This link joins a robot's shoulder and elbow reducers, whose parallel axes are 760 mm apart, and 300 are needed a year for wet, rough factory use. From the shoulder reducer's output face (160 mm across, twelve M12 threads on 128 mm, an 8 mm pin at radius 64), the elbow's (112 mm across, nine M10 on 88 mm, an 8 mm pin at radius 44) lies 54 mm further out, and the turret leaves only a 143 mm radius free up to 52 mm out, on the arc below the shoulder between its two stop buffers, which themselves reach in to radius 130 and 66 mm out. A 28 mm cable bundle must run protected from one axis to the other, entering and leaving on the outer side; drive peaks are 2,700 N m at the shoulder and 1,029 N m at the elbow, and the link must strike fixed buffers at radius 155 about the shoulder, facing 169° forward and 111° back of upright, when it leans 147° forward or 92° back. Buffers at radius 125 about the elbow turn with the forearm: with the link upright and the forearm level they face 69° forward and 17° back of upright, and they must meet the link when the forearm has turned 82° down or 157° up from there.

The cables need a closed passage and the load needs a stiff section, so the arm is a hollow box. Sand casting over a core gives that in one piece. Ductile iron is about 2.4 times as stiff as aluminium, and takes blows at the stops.

The box is 77 mm deep with 8 mm walls, and starts 67 mm out, clear of the turret's wall. It passes over the shoulder's buffers with under 1 mm to spare, which a cast face can't be trusted to keep, so they must be set 2 mm further in. It narrows from 256 mm at the shoulder to 167 mm at the waist. There the full 2,700 N m gives only about 20 MPa.

A hub reaches back to each reducer through the free space. Both seats are milled in one set-up, which keeps the axes parallel. Their floors are 24 and 22 mm thick under the screws. Round openings of 190 and 120 mm in the outer wall let in the screws, the wrench and the cables, and their rims are thickened for cap screws.

The shoulder's cast stop pad spans 22° forward to 19° back, which is the buffer angles less the lean. A second pad serves the elbow.

CAD program (build123d, mm):

```python
"""Upper arm, standing upright: the shoulder's axis (axis 2) is the y axis, and the elbow's (axis 3) lies above it.
Outward is +y and forward is -x; the shoulder reducer's output face is at y = 28."""

import math
from dataclasses import dataclass
from functools import cache
from build123d import *

SHOULDER_X, SHOULDER_Z = -170, 515      # axis 2 from the foot's middle
ARM_LENGTH = 760                        # axis 2 to axis 3
FORE_LENGTH = 780                       # axis 3 to the wrist centre
HAND_LENGTH = 140                       # wrist centre to the tool face
DRAFT = 1.5
RING_R = 176
RING_DECK = 228
TURRET_Z = 247
DISC_R = 180
DRUM_R = 139
TURRET_BACK = 22
HUB_ROOM_R = 143                        # the arm's hub turns inside the turret's wall
DRUM_PAD_R = 146
ZERO_PAD_ANGLE = -10
ARM_FOOT_R, ARM_HEAD_R, ARM_FLANK_R = 128, 90, 3300
ARM_NEAR, ARM_PART, ARM_FAR, ARM_EDGE = 95, 150, 172, 26
HUB_R, HUB_Y, HEAD_HUB_R, HEAD_HUB_Y = 126, 24, 86, 78
PLUG_D, PLUG_Z = 62, (262, 515)
SHOULDER_PAD, ELBOW_PAD = (-22, 19), (174, 209)     # stop pads: degrees from the arm's own up, toward +x
SHOULDER_PAD_Y, ELBOW_PAD_Y = 62, 80
ELBOW_R = 88
ELBOW_FAR = 76
COLLAR_END = -172
SEAL_END = -214
SEAL_R = 87
ROOT_R = 73
OVAL_FRONT_R = 65
CHEEK_OUT = 73
CHEEK_IN = 55
BARREL_HALF = 53.5
NOSE_X = -84
NOSE_END = -111
HOUSING_R, HOUSING_END, FLANGE_D = 48.5, -131, 80
CARRIER2_Y = 28
CARRIER3_Y = 82
OUTPUT6_X = -122
ARM_WALL = 8
SHOULDER_FLOOR = 52
ELBOW_FLOOR = 104
SHOULDER_MOUTH_D = 190
ELBOW_MOUTH_D = 120
ARM_CAP_THICK = 5
ZERO_WIDE = 6                           # a key this thick drops into both slots of a joint when it stands at zero
PITCH = {3: 0.5, 4: 0.7, 5: 0.8, 6: 1, 8: 1.25, 10: 1.5, 12: 1.75}
TAP_DRILL = {3: 2.5, 4: 3.3, 5: 4.2, 6: 5, 8: 6.8, 10: 8.5, 12: 10.2}
CLEARANCE = {3: 3.4, 4: 4.5, 5: 5.5, 6: 6.6, 8: 9, 10: 11, 12: 13.5}
DRILL_POINT = 140


def up(z, x=0, y=0):
    return Plane((x, y, z), (1, 0, 0), (0, 0, 1))


def down(z, x=0, y=0):
    return Plane((x, y, z), (1, 0, 0), (0, 0, -1))


def near(y, x=0, z=0):
    return Plane((x, y, z), (1, 0, 0), (0, -1, 0))


def far(y, x=0, z=0):
    return Plane((x, y, z), (-1, 0, 0), (0, 1, 0))


def polar(r, angle, about=(0, 0)):
    return about[0] + r * math.cos(math.radians(angle)), about[1] + r * math.sin(math.radians(angle))


def circle_of(count, d, start=0):
    return [polar(d / 2, start + 360 * k / count) for k in range(count)]


def outline(points, round_by=0):
    with BuildSketch() as sketch:
        with BuildLine():
            Polyline(*points, close=True)
        make_face()
        if round_by:
            fillet(sketch.vertices(), round_by)
    return sketch.sketch.face()


def section(profile):
    """Half of a round piece, as (r, z), to be revolved about z."""
    return Plane.XZ * outline(profile)


def disc(r, at=(0, 0)):
    return Face(Wire.make_circle(r, Plane((*at, 0))))


def sector(r0, r1, angles, about=(0, 0)):
    """Part of a ring; its angles count from up toward +x."""
    a, m, b = 90 - angles[0], 90 - sum(angles) / 2, 90 - angles[1]
    with BuildSketch() as sketch:
        with BuildLine():
            ThreePointArc(*(polar(r0, t, about) for t in (a, m, b)))
            Line(polar(r0, b, about), polar(r1, b, about))
            ThreePointArc(*(polar(r1, t, about) for t in (b, m, a)))
            Line(polar(r1, a, about), polar(r0, a, about))
        make_face()
    return sketch.sketch.face()


def link_outline(r0, r1, length, flank, inset=0):
    """Two round ends on the x axis, joined by arcs: a positive flank radius bulges, a negative one draws in."""
    d0, d1 = abs(flank - r0), abs(flank - r1)
    cx = (d0 ** 2 - d1 ** 2 + length ** 2) / (2 * length)
    cy = -math.copysign(math.sqrt(d0 ** 2 - cx ** 2), flank)
    a = Vector(-cx, -cy) * ((r0 - inset) / (flank - r0))
    b = Vector(length - cx, -cy) * ((r1 - inset) / (flank - r1)) + Vector(length, 0)
    m = Vector(cx, cy + flank - inset)
    flip = lambda p: Vector(p.X, -p.Y)
    with BuildSketch() as sketch:
        with BuildLine():
            ThreePointArc(flip(b), (length + r1 - inset, 0), b)
            ThreePointArc(b, m, a)
            ThreePointArc(a, (inset - r0, 0), flip(a))
            ThreePointArc(flip(a), flip(m), flip(b))
        make_face()
    return sketch.sketch.face()


def drawn(shape, face, amount, draft=DRAFT):
    """The outline, laid on the face and drawn out of it (into it, if negative), narrowing by its draft."""
    flat = face * shape
    flat = flat if flat.normal_at().dot(face.z_dir) * amount > 0 else -flat
    way = face.z_dir * amount
    return Solid.extrude_taper(flat, way, draft) if draft else Solid.extrude(flat, way)


def stop_pad(r0, r1, angles, face, high):
    """A cast pad in the shape of a ring's sector."""
    less = abs(high) * math.tan(math.radians(3))
    turn = math.degrees(less / r0)
    top = sector(r0 + less, r1 - less, (angles[0] + turn, angles[1] - turn))
    return Solid.make_loft([(face * sector(r0, r1, angles)).outer_wire(), (face.offset(high) * top).outer_wire()], ruled=True)


def parted(shape, y0, y1, parting=0):
    """An outline in x and z from y0 to y1, drafted both ways from the parting."""
    return drawn(shape, near(parting), parting - y0) + drawn(shape, near(parting), parting - y1)


def spun(profile, face=Plane.XY):
    return face * Solid.revolve(section(profile), 360, Axis.Z)


@dataclass
class Cut:
    """Like holes that go into a face: drilled, tapped, reamed, or a milled round seat."""
    kind: str
    face: Plane
    d: float
    depth: float
    spots: tuple = ((0, 0),)
    through: bool = False
    lead: float = 0         # lead-in chamfer
    above: float = 0        # metal stands this high over the face
    fit: bool = False       # H7
    pitch: float = 0        # a fine thread
    spare: float = 2        # the drill goes this much deeper than the reamer
    cone: float = 90        # included angle of the lead-in

    @property
    def thread_pitch(self):
        return self.pitch or PITCH[self.d]

    @property
    def drill_d(self):
        return {"tap": self.d - self.pitch if self.pitch else TAP_DRILL.get(self.d), "ream": self.d - 0.2}.get(self.kind, self.d)

    @property
    def drill_depth(self):
        return self.depth + (0 if self.through or self.kind in ("drill", "seat") else 3 * self.thread_pitch if self.kind == "tap" else self.spare)

    def cutter(self):
        r, core, ramp = self.d / 2, self.drill_d / 2, self.lead / math.tan(math.radians(self.cone / 2))
        mouth = [(0, self.above), (r + self.lead, self.above)] + ([(r + self.lead, 0)] if self.above and self.lead else []) + ([(r, -ramp)] if self.lead else [])
        if self.through or self.kind == "seat":
            return spun([*mouth, (r, -self.depth), (0, -self.depth)])
        step = [(r, -self.depth), (core, -self.depth)] if core < r else []
        return spun([*mouth, *step, (core, -self.drill_depth), (0, -self.drill_depth - core / math.tan(math.radians(DRILL_POINT / 2)))])


def seat(face, d, depth, lead=0, fit=False, **more):
    return Cut("seat", face, d, depth, lead=lead, fit=fit, **more)


def pilot(face, d, depth, **more):
    return seat(face, d, depth, 0.5, True, **more)


@dataclass
class Slot:
    """A zero slot. It begins at the radius start from the face's origin, and runs outward at that angle."""
    face: Plane
    angle: float
    start: float
    end: float
    depth: float
    spots = ((0, 0),)

    def cutter(self):
        with BuildPart() as slot:
            with BuildSketch():
                with PolarLocations((self.start + self.end + ZERO_WIDE) / 2, 1, self.angle):
                    SlotOverall(self.end + ZERO_WIDE - self.start, ZERO_WIDE)
            extrude(amount=-self.depth)
        return slot.part


def machine(cuts):
    """Cuts these holes and seats into the piece that is being built."""
    tools = [(cut.cutter(), cut) for cut in cuts]
    if tools:
        add([tool.moved(cut.face.location * Pos(*spot)) for tool, cut in tools for spot in cut.spots], mode=Mode.SUBTRACT)


@dataclass
class Bolts:
    """A set of cap screws; grip is what they pass before their thread."""
    size: int
    length: int
    grip: float
    spots: list

    def clear(self, face, depth=None, above=0):
        return Cut("drill", face, CLEARANCE[self.size], depth or self.grip, self.spots, True, above=above)

    def tap(self, face, through=0):
        return Cut("tap", face, self.size, through or self.length - self.grip + 2 * PITCH[self.size], self.spots, bool(through))

    def sink(self, face, d, depth, above=0):
        return Cut("seat", face, d, depth, self.spots, above=above)


@dataclass
class Reducer:
    """Its output face is z = 0, and its input lies toward +z."""
    flange_d: int
    body_d: int
    out_d: int
    long: int
    case_from: float
    flange_from: int
    flange_to: int
    bore: float
    case_bolts: Bolts
    out_bolts: Bolts
    input_d: int
    input_from: float
    dowel: tuple = ()
    ring_d: int = 0     # O-ring in the output face
    cup_floor: float = 0    # a unit that is open behind; its wave generator comes loose

    @property
    def dowel_size(self):
        return (8, 20) if self.ring_d else (6, 12)

    @property
    def dowel_angle(self):
        (x, y), = self.dowel
        return math.degrees(math.atan2(y, x))

    def dowel_seat(self, face):
        return Cut("ream", face, self.dowel_size[0], self.dowel_size[1] / 2 + 1, self.dowel)

    @property
    def out_tap(self):
        bolts = self.out_bolts
        return Cut("tap", down(0), bolts.size, bolts.tap(down(0)).depth, [(x, -y) for x, y in bolts.spots], True)

    @property
    def dowel_hole(self):
        return Cut("ream", down(0), self.dowel_size[0], self.dowel_size[1] / 2, [(x, -y) for x, y in self.dowel], True)


REDUCER2 = Reducer(221, 186, 160, 80, 7, 22, 44, 36, Bolts(10, 40, 22, circle_of(16, 204, 11.25)), Bolts(12, 45, 24, circle_of(12, 128, 15)), 32, 52, [(0, 64)], 102)
REDUCER3 = Reducer(159, 133, 112, 66, 6, 18, 36, 26, Bolts(6, 30, 18, circle_of(16, 146, 11.25)), Bolts(10, 40, 22, circle_of(9, 88, 90)), 22, 46, [(0, -44)], 66)
EARTH_LUG, WASHER, LOCK_WASHER = 1.4, (5.3, 10, 1), (5.3, 10, 0.6)
EARTH_BOLT = Bolts(5, 8, LOCK_WASHER[2] + EARTH_LUG + WASHER[2], [(0, 0)])
ARM_EARTH_Z = 44
HARNESS_BOLTS = Bolts(5, 16, ARM_WALL, [(x, z) for z in PLUG_Z for x in (-17, 17)])
SHOULDER_CAP_BOLTS = Bolts(5, 10, ARM_CAP_THICK, circle_of(8, 208))
ELBOW_CAP_BOLTS = Bolts(5, 10, ARM_CAP_THICK, circle_of(6, 137))
ZEROS = {
    "Base ring": [Slot(up(RING_DECK), 90, RING_R - 5, RING_R, 5)],
    "Turret": [Slot(down(TURRET_Z), -90, RING_R - 5, DISC_R, 5), Slot(far(TURRET_BACK, SHOULDER_X, SHOULDER_Z), 90 + ZERO_PAD_ANGLE, DRUM_R + 1, DRUM_PAD_R, 10)],
    "Upper arm": [Slot(near(SHOULDER_PAD_Y), 90 - ZERO_PAD_ANGLE, HUB_ROOM_R - 7.5, HUB_ROOM_R + 17, 4), Slot(near(ELBOW_PAD_Y, 0, ARM_LENGTH), -90, 111, 142, 4)],
    "Elbow housing": [Slot(far(ELBOW_FAR), -90, ELBOW_R - 4.5, ELBOW_R, 8)],
    "Seal ring": [Slot(up(COLLAR_END - SEAL_END), 112.5, ROOT_R - 5, SEAL_R, 5)],
    "Roll flange": [Slot(down(0), -112.5, ROOT_R - 5, ROOT_R, 10)],
    "Forearm": [Slot(near(-CHEEK_OUT, -FORE_LENGTH), 180, OVAL_FRONT_R, OVAL_FRONT_R + 6, CHEEK_OUT - CHEEK_IN + 0.5)],
    "Wrist housing": [Slot(near(-BARREL_HALF), 180, OVAL_FRONT_R - 2, -NOSE_X, 4.5)],
    "Flange housing": [Slot(up(NOSE_END - HOUSING_END), 112.5, FLANGE_D / 2 - 3, HOUSING_R, 4)],
    "Tool flange": [Slot(up(HAND_LENGTH + OUTPUT6_X), 112.5, FLANGE_D / 2 - 3, FLANGE_D / 2, 8.5)],
}


def plug_hole(face, depth):
    return Cut("tap", face, 10, depth, through=True, pitch=1)     # M10x1 for a DIN 908 grease plug


def arm_outline(inset=0):
    return link_outline(ARM_FOOT_R, ARM_HEAD_R, ARM_LENGTH, -ARM_FLANK_R, inset).rotate(Axis.Z, 90)


def arm_slab(inset=0):
    with BuildPart() as slab:
        add(parted(arm_outline(inset), ARM_NEAR + inset, ARM_FAR - inset, ARM_PART))
        fillet(slab.faces().sort_by(Axis.Y)[0].edges(), ARM_EDGE - inset)
        fillet(slab.faces().sort_by(Axis.Y)[-1].edges(), 12 - inset)
    return slab.part


@cache
def arm_skin():
    with BuildPart() as arm:
        add(arm_slab())
        deep = ARM_NEAR - HUB_Y
        add(spun([(0, -30), (HUB_R - 1, -30), (HUB_R - 2, 0), (HUB_R - 4, deep - 2), (HUB_R - 6, deep), (0, deep)], near(ARM_NEAR)))
        add(drawn(disc(HEAD_HUB_R + 1), near(ARM_NEAR + 28, 0, ARM_LENGTH), ARM_NEAR + 28 - HEAD_HUB_Y))
        add(stop_pad(HUB_ROOM_R - 3, HUB_ROOM_R + 17, SHOULDER_PAD, near(ARM_NEAR + 4), ARM_NEAR + 4 - SHOULDER_PAD_Y))
        add(stop_pad(116, 142, ELBOW_PAD, near(ARM_NEAR + 6, 0, ARM_LENGTH), ARM_NEAR + 6 - ELBOW_PAD_Y))
    return arm.part


GREASE_ARM = [far(SHOULDER_FLOOR), far(ELBOW_FLOOR, 0, ARM_LENGTH)]
HARNESS_HOLES = HARNESS_BOLTS.clear(far(ARM_FAR))
ARM_CUTS = [
    pilot(near(HUB_Y), REDUCER2.out_d, CARRIER2_Y - HUB_Y),
    REDUCER2.out_bolts.clear(near(CARRIER2_Y)),
    REDUCER2.dowel_seat(near(CARRIER2_Y)),
    pilot(near(HEAD_HUB_Y, 0, ARM_LENGTH), REDUCER3.out_d, CARRIER3_Y - HEAD_HUB_Y),
    REDUCER3.out_bolts.clear(near(CARRIER3_Y, 0, ARM_LENGTH)),
    REDUCER3.dowel_seat(near(CARRIER3_Y, 0, ARM_LENGTH)),
    plug_hole(GREASE_ARM[0], SHOULDER_FLOOR - CARRIER2_Y), plug_hole(GREASE_ARM[1], ELBOW_FLOOR - CARRIER3_Y),
    seat(near(ARM_NEAR), PLUG_D + 0.4, 2.5, spots=[(0, z) for z in PLUG_Z]),
    pilot(near(ARM_NEAR + 2.5), PLUG_D - 6, ARM_WALL - 2, spots=[(0, z) for z in PLUG_Z]),
    # openings for the screws and the harness
    seat(far(ARM_FAR), SHOULDER_MOUTH_D, ARM_WALL + 5, 1), SHOULDER_CAP_BOLTS.tap(far(ARM_FAR)),
    seat(far(ARM_FAR, 0, ARM_LENGTH), ELBOW_MOUTH_D, ARM_WALL + 5, 1), ELBOW_CAP_BOLTS.tap(far(ARM_FAR, 0, ARM_LENGTH)),
    EARTH_BOLT.tap(far(SHOULDER_FLOOR, 0, ARM_EARTH_Z)),
    seat(far(SHOULDER_FLOOR + 3), 152, 3), seat(far(ELBOW_FLOOR + 3, 0, ARM_LENGTH), 110, 3),
]


@cache
def arm_room():
    with BuildPart() as room:
        add(arm_slab(ARM_WALL))
        add(drawn(disc(HUB_R - 17), near(ARM_NEAR + 34), ARM_NEAR + 34 - SHOULDER_FLOOR - 2, 2))
        add(drawn(disc(60), near(ARM_NEAR, 0, ARM_LENGTH), ARM_NEAR - ELBOW_FLOOR - 2, 3), mode=Mode.SUBTRACT)
        for z, r in ((0, ARM_FOOT_R), (ARM_LENGTH, ARM_HEAD_R)):      # the caps' screws need a thicker rim
            add(drawn(disc(r - 2), near(ARM_FAR, 0, z), ARM_WALL + 4, 10), mode=Mode.SUBTRACT)
    return room.part


with BuildPart() as arm:
    add(arm_skin())
    add(arm_room(), mode=Mode.SUBTRACT)
    machine([*ARM_CUTS, HARNESS_HOLES, *ZEROS["Upper arm"]])

result = arm.part
```
